Background: a twin-boom aircraft has a fin on each boom, with its servo sunk in the fin's inner face. This is the port fin's moving part. Heights are above the boom's axis.

Requirements:
1. Hinge on a vertical axis, 3 mm behind the fin's rear edge, by nylon points with shanks of 3.2 × 14 mm at heights 50 and 205 mm.
2. Continue the fin's section from just above its fixed foot, which ends at 37 mm, to the tip at 247 mm. The section is about 11 mm thick at the hinge below and 8 mm at the tip. The trailing edge is 2 mm thick, 60 mm behind the axis at the foot and 47 mm at the tip.
3. Take a pushrod at height 79 mm, 14 mm inboard of the axis. Its clevis has a 2.7 mm slot and a 2 mm pin.
4. Swing 25° both ways; the servo stalls at 1 N m.
5. Be light behind the hinge. 30 a year.

At stall the pushrod pulls with 1 N m / 14 mm = 71 N. A separate horn would need screws in a body only 10 mm thick, so I print horn and rudder as one piece in PA12.

The horn is a 2.4 mm blade for the clevis slot. It spreads from its eye over some 20 mm of the rudder's side. The eye is drilled true after printing, since play there would let the rudder flutter.

Two pockets with 1.5 mm side walls take weight out behind the hinge. They leave 8 mm of solid height behind the horn, and solid ends round the hinge points, where holes of 3.3 × 14.5 mm take the glued shanks. The thin rear part stays solid.

Each pocket has two 4 mm holes in the front face, so the powder can be blown out from one to the other. They face the fin and stay out of the wind. The foot stands 3 mm above the fin's fixed part.

CAD program (FreeCAD, mm):

```python
"""Port rudder."""

import FreeCAD as App
import Part
from FreeCAD import Vector

HINGE_Y = 255  # the fin's rear edge
PRINT_WALL = 1.2  # inset of the pockets' section, which leaves about 1.5 at their sides
HINGE_GAP = 6
AXIS_Y = HINGE_Y + HINGE_GAP / 2
HINGE_D, HINGE_SHANK = 3.2, 14  # 1/8 inch hinge points
RUDDER_HINGES = (50, 205)
SLIM_ARM = 14  # 10 mm wing servo case
ARM_T = 2.4
ARM_PIN = 2.1
FIN_ROWS = ((-98, 150, 295, 9), (0, 60, 320, 21), (247, 170, 305, 11))  # height over the boom, leading and trailing edge, thickness
RUDDER_FOOT = 40
RUDDER_ARM_Z = 79
Y = Vector(0, 1, 0)
Z = Vector(0, 0, 1)
FAR = 1000


def slab(xs=(-FAR, FAR), ys=(-FAR, FAR), zs=(-FAR, FAR)):
    """The block between two limits on each axis."""
    return Part.makeBox(xs[1] - xs[0], ys[1] - ys[0], zs[1] - zs[0], Vector(xs[0], ys[0], zs[0]))


def peg(d, start, way, length):
    """The cylinder that runs from a point along a direction."""
    return Part.makeCylinder(d / 2, length, Vector(*start), way)


NOSE_FACE = HINGE_Y + HINGE_GAP


def horn_blade(eye, heel, toe, z):
    """A horn's blade in its own plane: from the eye to two points on the surface."""
    circles = [(Vector(*eye, z), 3.5), (Vector(*heel, z), 0.8), (Vector(*toe, z), 0.8)]  # counterclockwise
    normals = []  # of the tangent from each circle to the next
    for i, (center, r) in enumerate(circles):
        next_center, next_r = circles[(i + 1) % 3]
        way = next_center - center
        lean = (r - next_r) / way.Length
        way.normalize()
        normals.append(way * lean + way.cross(Z) * (1 - lean**2) ** 0.5)
    edges = []
    for i, (center, r) in enumerate(circles):
        next_center, next_r = circles[(i + 1) % 3]
        before, after = normals[i - 1], normals[i]
        middle = (before + after).normalize()
        edges.append(Part.Arc(center + before * r, center + middle * r, center + after * r).toShape())
        edges.append(Part.LineSegment(center + after * r, next_center + after * next_r).toShape())
    return Part.Face(Part.Wire(edges))


def bezier(poles):
    curve = Part.BezierCurve()
    curve.setPoles(poles)
    return curve.toShape()


def fin_section(z, lead, trail, thickness, inset=0.0):
    lead, trail, half, edge = lead + 1.5 * inset, trail - 10 * inset, thickness / 2 - inset, 1 - inset / 2
    chord = trail - lead
    front = [(0, lead), (0.7 * half, lead), (half, lead + 0.13 * chord), (half, lead + 0.33 * chord)]
    rear = [(half, lead + 0.33 * chord), (half, lead + 0.55 * chord), (edge, trail)]
    port = [bezier([Vector(x, y, z) for x, y in poles]) for poles in (front, rear)]
    starboard = [bezier([Vector(-x, y, z) for x, y in reversed(poles)]) for poles in (rear, front)]
    end = Part.LineSegment(Vector(edge, trail, z), Vector(-edge, trail, z)).toShape()
    return Part.Wire([*port, end, *starboard])


def fin_body(inset=0.0):
    ends = (2 * inset, 0, -2 * inset)
    sections = [fin_section(z + end, *rest, inset) for (z, *rest), end in zip(FIN_ROWS, ends)]
    return Part.makeLoft(sections, True, True)


def make_port_rudder():
    eye, top = (-SLIM_ARM, AXIS_Y), FIN_ROWS[2][0]
    rudder = fin_body().common(slab(ys=(NOSE_FACE, FAR), zs=(RUDDER_FOOT, FAR)))
    core = fin_body(PRINT_WALL)
    for zs in ((RUDDER_HINGES[0] + 6, RUDDER_ARM_Z - 4), (RUDDER_ARM_Z + 4, RUDDER_HINGES[1] - 6)):
        rudder = rudder.cut(core.common(slab(ys=(NOSE_FACE + 2, NOSE_FACE + 32), zs=zs)))
        for z in (zs[0] + 4, zs[1] - 4):
            rudder = rudder.cut(peg(4, (0, NOSE_FACE, z), Y, 3))  # powder leaves here
    blade = horn_blade(eye, (-3, NOSE_FACE + 2), (-2, NOSE_FACE + 24), RUDDER_ARM_Z - ARM_T / 2)
    rudder = rudder.fuse(blade.extrude(Z * ARM_T)).removeSplitter()
    rudder = rudder.cut(peg(ARM_PIN, (*eye, 0), Z, top))
    for z in RUDDER_HINGES:
        rudder = rudder.cut(peg(HINGE_D + 0.1, (0, NOSE_FACE, z), Y, HINGE_SHANK + 0.5))
    return rudder.removeSplitter()


result = make_port_rudder()
Part.show(result)
```
